Cover the charging terminals (58 V, 25 A) in a cabinet so that an open lid exposes nothing live. It must let us inspect the joints, come off only with a tool, and keep plus from minus if a lead works loose. 300 a year.

Origin: cabinet centre, top of the floor plate; y to the rear.

- Three M4 pillars, 70 high: (-156, -134), (-65, -134), (-127, -6).
- Plus post (-110, -120), minus post (-84, -120), tops at 50, screw heads to 64. Contactor, 40 across, at (-140, -108). Bus bar from there to (-140, -26), with a sensor up to 69. Fuse holder round (-161, -30).
- 5 mm leads leave up to 57 high: rearward at x -110, -84 and -140, and diagonally past (-62, -98). Thin wires leave near the floor at (-118, -63.5) and (-161, 3).
- Lead clamps stand behind the posts from y -92. Walls: x -203, y -158. Free height: 100.

It has to be clear, tough and slow to burn, so it is moulded in flame-retardant polycarbonate. At this volume the tool should be a plain two-part one, and that shapes everything: a hood with 2 mm walls, 1° of draft, and every notch open at the bottom edge, so nothing needs a side core.

The outline is an L that follows the terminals and passes 1.5 mm ahead of the lead clamps. The roof rests on the pillars at 70 mm, 1 mm over the sensor, and three screws hold it. The wall ends 0.5 mm above the floor.

Four lead notches are 58 mm high and 6 mm wide, 8 at the foot. Two wire notches are 10 x 15. A finger fits through neither.

A barrier hangs from the roof midway between the posts. It is 2.2 mm thick at the root and 35 deep, so it ends 15 mm below the posts' tops. A loose lug can't swing across at the posts' height.

The model, in FreeCAD:

```python
"""Terminal shield. A clear hood that shuts in posts, fuse, contactor and bar down to the floor; a barrier parts plus from minus. Only a tool takes it off."""

import math
import FreeCAD as App
import Part
from FreeCAD import Vector

CLEAR = {2.5: 2.9, 3: 3.4, 4: 4.5, 5: 5.5, 6: 6.6}  # ISO 273 medium
MINUS_X = -84
PLUS_X = -110
POST_ROW_Y = -120
FUSE_PITCH = 30
POLE_PITCH = 24
BAR_PITCH = 70
BAR_X = PLUS_X - FUSE_PITCH
BAR_Y = POST_ROW_Y + POLE_PITCH + BAR_PITCH / 2
SENSE_FUSE = (-161, -30)
SHIELD_PILLARS, SHIELD_H, SHIELD_T, SHIELD_GAP = [(-156, -134), (-65, -134), (-127, -6)], 70, 2, 0.5
SHIELD_R, SHIELD_EDGE, SHIELD_DRAFT, BARRIER = 6, 3, 1, (2.2, 35)  # the barrier's root and depth
SHIELD_OUTLINE = [(-177, -144), (-55, -144), (-55, -104), (-65.5, -93.5), (-117, -93.5), (-117, 4), (-164, 4), (-177, -9)]
LEAD_NOTCH, WIRE_NOTCH = (6, 58), (10, 15)  # width and height: too narrow for a finger
LEAD_NOTCHES = [(PLUS_X, -94.5, 90), (MINUS_X, -94.5, 90), (MINUS_X + 22, POST_ROW_Y + 22, 45), (BAR_X, 3, 90)]  # x, y and the lead's heading
WIRE_NOTCHES = [(-118, BAR_Y - 2.5, 0), (SENSE_FUSE[0] + 3, 3, 90)]
SLOPE = math.tan(math.radians(SHIELD_DRAFT))


def shield_wire(inset, z):
    """The rounded outline at height z, so far inside SHIELD_OUTLINE."""
    points = [Vector(x, y, z) for x, y in SHIELD_OUTLINE]
    corners = []
    for i, point in enumerate(points):
        before = (point - points[i - 1]).normalize()
        after = (points(i + 1) if callable(points) else points[(i + 1) % len(points)]) - point
        after.normalize()
        # normals into the outline, which runs counterclockwise
        n1 = Vector(-before.y, before.x, 0)
        n2 = Vector(-after.y, after.x, 0)
        middle = (n1 + n2).normalize()
        radius = SHIELD_R if before.cross(after).z > 0 else -SHIELD_R  # negative in the hollow corner
        centre = point + middle * (radius / middle.dot(n1))
        corners.append([centre - n * (radius - inset) for n in (n1, middle, n2)])
    edges = []
    for i, corner in enumerate(corners):
        edges.append(Part.Arc(*corner).toShape())
        edges.append(Part.LineSegment(corner[2], corners[(i + 1) % len(corners)][0]).toShape())
    return Part.Wire(edges)


def shield_form(inset):
    """The terminal shield as a solid, so far inside its outer face."""
    top = SHIELD_H + SHIELD_T - inset
    lean = (top - SHIELD_GAP) * SLOPE
    form = Part.makeLoft([shield_wire(inset, SHIELD_GAP), shield_wire(inset + lean, top)], True, True)
    rim = [e for e in form.Edges if e.CenterOfMass.z > top - 0.1]
    return form.makeFillet(SHIELD_EDGE - inset, rim)


def rectangle(x, y, z, length, width):
    """A rectangular wire centred on x, y at height z."""
    a, b = length / 2, width / 2
    return Part.makePolygon([Vector(x + u, y + v, z) for u, v in ((-a, -b), (a, -b), (a, b), (-a, b), (-a, -b))])


root, depth = BARRIER
barrier_x = (PLUS_X + MINUS_X) / 2
lean = depth * SLOPE
barrier = Part.makeLoft([
    rectangle(barrier_x, POST_ROW_Y, SHIELD_H, root, 3 * FUSE_PITCH),
    rectangle(barrier_x, POST_ROW_Y, SHIELD_H - depth, root - 2 * lean, 3 * FUSE_PITCH - 2 * lean),
], True, True)
barrier = barrier.common(shield_form(SHIELD_T / 2))
part = shield_form(0).cut(shield_form(SHIELD_T)).fuse(barrier).removeSplitter()

for notches, (width, height) in ((LEAD_NOTCHES, LEAD_NOTCH), (WIRE_NOTCHES, WIRE_NOTCH)):
    flare = height * SLOPE
    for x, y, heading in notches:
        profile = Part.makePolygon([
            Vector(-2 * SHIELD_T, -width / 2 - flare, 0),
            Vector(-2 * SHIELD_T, width / 2 + flare, 0),
            Vector(-2 * SHIELD_T, width / 2, height),
            Vector(-2 * SHIELD_T, -width / 2, height),
            Vector(-2 * SHIELD_T, -width / 2 - flare, 0),
        ])
        notch = Part.Face(profile).extrude(Vector(4 * SHIELD_T, 0, 0))
        top_corners = [e for e in notch.Edges if e.CenterOfMass.z > height - 0.1 and abs(e.CenterOfMass.y) > 1]
        notch = notch.makeFillet(2, top_corners)
        notch.Placement = App.Placement(Vector(x, y, 0), App.Rotation(Vector(0, 0, 1), heading))
        part = part.cut(notch)

for x, y in SHIELD_PILLARS:
    part = part.cut(Part.makeCylinder(CLEAR[4] / 2, SHIELD_T, Vector(x, y, SHIELD_H)))

result = part
Part.show(result)
```
